A welding machine for long tubes has a bed with two parallel beams. Each carries one guide rail, on which a tailstock of about 230 kg travels.

- Length between the bed's end plates: 3,900 mm.
- Cross supports under the beam at 170, 1,350, 2,530 and 3,710 mm from the drive end.
- The rail's pad lies on a strip of grout that needs a flat top from 44 mm on one side of the beam's centre line to 42 mm on the other.
- Eight M8 screws hold the pad, on the centre line, 360 mm apart, the first 1,186 mm from the drive end. They come from above.
- Clamping loads the whole bed with 982 N·m of bending, shared by both beams.
- Room: 150 mm wide, 240 mm high.
- Indoor workshop, welding spatter. 80 a year.

The beam has to be stiff, weldable and flat on top over 86 mm; the grout takes up small errors, so the top needs no machining.

I take cold-formed hollow section, 120 × 200 × 8 mm in S235, sawn to 3,900. Its corners are drawn with a 16 mm radius, the smallest that EN 10219 allows at this thickness, so the order must ask for it. That leaves 120 − 32 = 88 mm flat, just enough for the grout. A 100 mm wide section with the same corners would leave only 68.

The tall side stands upright, for about 2.44 × 10⁷ mm⁴. Half the tailstock, 1,128 N, in the middle of a 1,180 mm bay bends it by 1,128 × 1,180³ / (48 × 210,000 × 2.44 × 10⁷) = 0.008 mm.

The eight M8 threads are tapped straight into the top wall. Its 8 mm give one diameter of thread, so no inserts or welded nuts are needed. Sawing, drilling and tapping are all the work there is before welding.

CAD program (build123d, mm):

```python
"""Bed beam."""

from build123d import *

BED_X0, BED_X1 = -620, 3280
BEAM_W, BEAM_H, BEAM_WALL = 120, 200, 8  # EN 10219
PAD_PITCH = 360
PAD_COUNT = 8
RAIL_X = 1826


def row(pitch, count, at=(0, 0)):
    return [(at[0] + (k - (count - 1) / 2) * pitch, at[1]) for k in range(count)]


def barrel(d, z0, z1, points=((0, 0),), mode=Mode.ADD, on=Plane.XY):
    """Part: cylinders from z0 to z1 of a plane."""
    with Locations(*[on.location * Pos(x, y, (z0 + z1) / 2) for x, y in points]):
        Cylinder(d / 2, abs(z1 - z0), mode=mode)


def bore(d, z0, z1, points=((0, 0),), on=Plane.XY):
    barrel(d, z0, z1, points, Mode.SUBTRACT, on)


def hollow_section(w, h, wall):
    """Sketch: a rectangular hollow section to EN 10219."""
    RectangleRounded(w, h, 2 * wall)
    RectangleRounded(w - 2 * wall, h - 2 * wall, wall, mode=Mode.SUBTRACT)


with BuildPart() as beam:
    with BuildSketch(Plane.YZ):
        hollow_section(BEAM_W, BEAM_H, BEAM_WALL)
    extrude(amount=BED_X1 - BED_X0)
    bore(8, 0, BEAM_H / 2, row(PAD_PITCH, PAD_COUNT, (RAIL_X - BED_X0, 0)))

result = beam.part
```
